- Drives the height-adjusting screw of a mower's cutting unit from a small gearmotor.
- Datum: motor shaft axis; z 0 at the lower face of the mating gear.
- Shaft: 4 mm, with a flat 1.5 mm from its axis, from z 0 to 9.5.
- Mating gear: 36 teeth, module 1, 20° pressure angle, 6 mm wide, 28 mm between axes.
- Above it are two screw heads, from z 7.6 up and 5.7 mm from the axis, and a plate at z 10.
- Torque 0.17 Nm at 220 rpm, in short runs both ways.
- No lubrication in service; quiet.
- 30,000 a year.

The axes are 28 mm apart, so at module 1 the pair has 56 teeth and this gear takes 20. It runs dry and should be quiet, which suits moulded acetal. The tooth force is 0.17 / 0.010 = 17 N, and a 6 mm face sees about 17 / (6 × 0.32) = 9 MPa.

The flat is the harder case. I extend the hub to the full 9.5 mm, where the torque presses on the flat with about 170 × 3 / (9.5 × 1.32²) = 31 MPa at its edge. Over 6 mm it would be 49 MPa. The hub is 7.8 mm across, so it passes between the screw heads.

The bore is 0.06 mm under the shaft's size and grips it. Both faces are cored by 1.8 mm to leave a 2.4 mm web, which keeps the sections even and the teeth round. The teeth are 0.08 mm thin for backlash.

CAD program (build123d, mm):

```python
"""Lift pinion."""

import math
from build123d import *

SUB = Mode.SUBTRACT
SIDES = (-1, 1)
PINION_TEETH = 20
MODULE = 1
GEAR_WIDTH = 6
PINION_LENGTH = 9.5
LIFT_SHAFT = (4, 1.5)


def polar(r, angle, *radius):
    return (r * math.cos(math.radians(angle)), r * math.sin(math.radians(angle)), *radius)


def rect(width, length, radius=None, x=0, y=0):
    return [(x + u * width / 2, y + v * length / 2, *([radius] if radius else [])) for u, v in ((-1, -1), (1, -1), (1, 1), (-1, 1))]


def grown(corners, by):
    """An outline moved outward."""
    points = [Vector(c[0], c[1]) for c in corners]
    turn = math.copysign(1, sum(a.cross(b).Z for a, b in zip(points, points[1:] + points[:1])))
    moved = []
    for k, corner in enumerate(corners):
        a, b = (points[k] - points[k - 1]).normalized(), (points[(k + 1) % len(points)] - points[k]).normalized()
        p = points[k] + Vector(a.Y + b.Y, -a.X - b.X) * (turn * by / (1 + a.dot(b)))
        moved.append((p.X, p.Y, *(max(r + by * math.copysign(1, turn * a.cross(b).Z), 0.3) for r in corner[2:])))
    return moved


def outline(corners):
    """A closed wire of lines and tangent arcs."""
    points, bends = [Vector(c[0], c[1]) for c in corners], []
    for k, (p, corner) in enumerate(zip(points, corners)):
        a, b = points[k - 1] - p, points[(k + 1) % len(points)] - p
        half = math.radians(a.get_angle(b)) / 2
        if len(corner) < 3:
            bends.append([p])
            continue
        reach = min(corner[2] / math.tan(half), 0.48 * a.length, 0.48 * b.length)
        a, b, radius = a.normalized(), b.normalized(), reach * math.tan(half)
        bends.append([p + a * reach, p + (a + b).normalized() * (radius / math.sin(half) - radius), p + b * reach])
    return Wire([edge for k, bend in enumerate(bends) for edge in (Edge.make_line(bends[k - 1][-1], bend[0]), *([Edge.make_three_point_arc(*bend)] if bend[1:] else []))])


class Prism(BasePartObject):
    """An outline extruded from z0 to z1, narrowing on the way by the draft angle."""

    def __init__(self, corners, z0, z1, draft=0, on=Plane.XY, mode=Mode.ADD):
        foot = on.offset(z0) * outline(corners)
        if draft:
            solid = Solid.make_loft([foot, on.offset(z1) * outline(grown(corners, -abs(z1 - z0) * math.tan(math.radians(draft))))], ruled=True)
        else:
            solid = Solid.extrude(Face(foot), on.z_dir * (z1 - z0))
        super().__init__(solid, mode=mode)


class Peg(BasePartObject):
    """A round of diameter d at z0 that runs to z1, narrowing on the way by the draft angle."""

    def __init__(self, d, z0, z1, draft=0, on=Plane.XY, mode=Mode.ADD):
        foot, height = Plane(on.offset(z0).origin, on.x_dir, on.z_dir * math.copysign(1, z1 - z0)), abs(z1 - z0)
        solid = Solid.make_cone(d / 2, d / 2 - height * math.tan(math.radians(draft)), height, foot) if draft else Solid.make_cylinder(d / 2, height, foot)
        super().__init__(solid, mode=mode)


def flatted(d, flat, z0, z1):
    """A shaft, or its bore, with one flat on the +x side."""
    with BuildPart() as shaft:
        Peg(d, z0, z1)
        Prism(rect(d, d, x=flat + d / 2), z0, z1, mode=SUB)
    return shaft.part


def spur(teeth, bore, flat, hub, length):
    """An involute gear, 20 degrees, with 0.15 of backlash in the pair and a flatted bore."""
    pitch, angle = MODULE * teeth / 2, math.radians(20)
    base, root, tip = pitch * math.cos(angle), pitch - 1.25 * MODULE, pitch + MODULE
    involute = lambda r: math.tan(math.acos(base / r)) - math.acos(base / r)
    half = lambda r: math.degrees((math.pi * MODULE / 2 - 0.08) / (2 * pitch) + involute(pitch) - involute(max(r, base)))
    edges = []
    for a in (360 / teeth * k for k in range(teeth)):
        rise, fall = ([Vector(polar(r, a + way * half(r))) for r in (root, pitch - 0.3, pitch + 0.4, tip)] for way in SIDES)
        edges += [Edge.make_spline(rise), Edge.make_line(rise[-1], fall[-1]), Edge.make_spline(fall[::-1]), Edge.make_line(fall[0], polar(root, a + 360 / teeth - half(root)))]
    with BuildPart() as gear:
        extrude(Face(Wire(edges)), GEAR_WIDTH, dir=(0, 0, 1))
        for face, way in ((0, 1), (GEAR_WIDTH, -1)):  # cored to a web
            with BuildPart(mode=SUB):
                Peg(2 * root - 4.4, face, face + way * 1.8, 2)
                Peg(hub, face, face + way * 1.8, -2, mode=SUB)
        Peg(hub - 0.2, GEAR_WIDTH - 1, length, 1)
        add(flatted(bore - 0.06, flat - 0.03, 0, length), mode=SUB)
    return gear.part


result = spur(PINION_TEETH, *LIFT_SHAFT, 8, PINION_LENGTH)
```
